- Closes one long side of a linear axis above its frame and carries half of a steel sealing strip. One shape must serve left and right. 2000 a year.
- Datum: bed z = 0, centre plane x = 0. The frame is 1192 long.
- Frame: groove from x = 25.9 to 27.6, z = 26.5 to 36.5.
- End blocks, 11 long, side faces at x = 25.5; M3 threads 6 from each frame end, z = 43.
- End plates close both ends. The one away from the motor has a notch 6 long, x = 24.5 to 29, z = 56.05 to 61.95, open to the outside; its block is recessed to x = 24.5 at the same height.
- Strip: 50 wide, lying at z = 64, held by magnet tape 4 × 1.5.
- Moving carriage: x up to 24 at z = 44, 18.5 at z = 59.5, then a neck of 15.5 under a table at z = 65.5.
- Bed screw heads begin at x = 30.5.
- Users fit M3 nuts or 4 mm round switches anywhere along the outside.

A switch position anywhere along the side means a slot over the full length, and extrusion gives that directly. I use 6063-T6 with a 2 mm wall.

The slot has a 3.4 mm mouth and is 5.9 mm high and 3.3 mm deep behind its lips, which takes an M3 nut or a 4 mm switch. Neither passes the mouth: they go in by the notch in the end plate, and a switch longer than about 6 mm only with that plate off. Most 4 mm switches are longer, so the notch must run on through the plate's end face; then they slide in endways. The head around it reaches x = 29, 1.5 mm short of the screw heads.

The top lip runs in to x = 17.5, leaving 2 mm to the carriage's neck and 7.5 mm of overlap under the strip. A groove 1.5 mm deep sets the magnet tape flush.

A tongue 1.5 mm thick stands 10 mm deep in the frame. Its 0.2 mm of play lets the top lean about 0.7 mm, within the 2 mm.

Both ends are milled back to x = 25.5 for the end blocks, and alike, so the piece turns round to serve either side. This opens the slot's floor, so in the last 11 mm a 4 mm switch fits only where the block is recessed. The same goes for an M3 nut to ISO 4032, up to 2.4 mm high, as the plain block leaves 2.3 mm behind the lips; the thinner square nut to DIN 562 fits at both ends. For switches and nuts anywhere along the side, the block at the motor end must be recessed to x = 24.5 too. The screw holes are 4 mm, wide enough for an extrusion's tolerance.

CAD program (build123d, mm):

```python
"""Side cover. The same at both ends, so that one piece serves on either side."""

from collections import namedtuple
from build123d import *

LENGTH = 1218
DIE_R = 0.4  # corners of the extrusions
PLATE_T = 13
BASE_L, BASE_H = LENGTH - 2 * PLATE_T, 36.5
TOP_Z = 64
WALL_X = 27.5
HEAD_X, HEAD_Z, HEAD_SLOPE, HEAD_CHAMFER = 29, 54.5, 2, 1.3
SLOT_Z, SLOT_MOUTH = 59, 3.4
SLOT_H, SLOT_LIP, SLOT_FLOOR_X = 5.9, 1.2, 24.5  # takes M3 nuts to DIN 562 or ISO 4032, and 4 mm round switches
WALL_T, SLOT_BACK, LIP_X, LIP_T = 2, 1.5, 17.5, 3
SIDE_L = BASE_L - 1
TONGUE_T, TONGUE_H, TONGUE_PLAY = 1.5, 10, 0.2  # its round tip drops into a milled groove, which keeps the cover upright
MAGNET_X, MAGNET_W, MAGNET_T = 21.2, 4, 1.5
END_SCREW_Y, SIDE_SCREW_Z = 6, 43
BLOCK_L = 11
BLOCK_X = WALL_X - WALL_T
RELIEF_L = BLOCK_L + 0.5
SIDES = (1, -1)
Holes = namedtuple("Holes", "at into d depth tap sink through", defaults=(None, None, False))
CLAMP_Y = (END_SCREW_Y, BASE_L - END_SCREW_Y)
SIDE_COVER_HOLES = Holes([(BLOCK_X, y - BASE_L / 2, SIDE_SCREW_Z) for y in CLAMP_Y], (1, 0, 0), 4, WALL_T, through=True)  # wide, for the extrusion's tolerance
FOOT = (Align.CENTER, Align.CENTER, Align.MIN)


def drill(*sets):
    """Cuts sets of holes into the piece that is being built."""
    for holes in sets:
        with Locations(*[Plane(at, z_dir=holes.into) for at in holes.at]):
            for d, depth in filter(None, ((holes.d, holes.depth), holes.tap, holes.sink)):
                Cylinder(d / 2, depth, align=FOOT, mode=Mode.SUBTRACT)
            if not holes.through:
                with Locations((0, 0, holes.depth)):
                    Cone(holes.d / 2, 0, 0.3 * holes.d, align=FOOT, mode=Mode.SUBTRACT)


def outline(corners, outside_r, inside_r):
    """A face through anticlockwise corners, with its outside and inside corners rounded."""
    turns = zip(corners[-1:] + corners, corners, corners[1:] + corners[:1])
    inside = [Vector(b) for a, b, c in turns if (Vector(b) - Vector(a)).cross(Vector(c) - Vector(b)).Z < 0]
    outside = [Vector(c) for c in corners if Vector(c) not in inside]
    with BuildSketch() as face:
        Polygon(*corners, align=None)
        for spots, radius in ((inside, inside_r), (outside, outside_r)):
            fillet([v for v in face.vertices() if Vector(v) in spots], radius)
    return face.sketch


def side_cover_section():
    lip, back = HEAD_X - SLOT_LIP, SLOT_FLOOR_X - SLOT_BACK
    mouth, room, magnet = SLOT_MOUTH / 2, SLOT_H / 2, MAGNET_W / 2 + DIE_R
    heel, sole = WALL_X - TONGUE_T, BASE_H - TONGUE_H
    return outline([
        (heel, sole), (WALL_X, sole), (WALL_X, HEAD_Z - HEAD_SLOPE), (HEAD_X, HEAD_Z),
        (HEAD_X, SLOT_Z - mouth), (lip, SLOT_Z - mouth), (lip, SLOT_Z - room), (SLOT_FLOOR_X, SLOT_Z - room),
        (SLOT_FLOOR_X, SLOT_Z + room), (lip, SLOT_Z + room), (lip, SLOT_Z + mouth), (HEAD_X, SLOT_Z + mouth),
        (HEAD_X, TOP_Z - HEAD_CHAMFER), (HEAD_X - HEAD_CHAMFER, TOP_Z),
        (MAGNET_X + magnet, TOP_Z), (MAGNET_X + magnet, TOP_Z - MAGNET_T), (MAGNET_X - magnet, TOP_Z - MAGNET_T), (MAGNET_X - magnet, TOP_Z),
        (LIP_X, TOP_Z), (LIP_X, TOP_Z - LIP_T), (back, TOP_Z - LIP_T), (back, SLOT_Z - room - SLOT_BACK), (BLOCK_X, HEAD_Z - HEAD_SLOPE),
        (BLOCK_X, BASE_H + TONGUE_T), (heel, BASE_H + TONGUE_PLAY)], DIE_R, DIE_R)


with BuildPart() as cover:
    extrude(Plane.XZ * side_cover_section(), SIDE_L / 2, both=True)
    with Locations(*[(0, k * (BASE_L - RELIEF_L) / 2, BASE_H) for k in SIDES]):  # room for the bearing blocks
        Box(2 * BLOCK_X, RELIEF_L, TOP_Z, align=FOOT, mode=Mode.SUBTRACT)
    drill(SIDE_COVER_HOLES)

result = cover.part
```
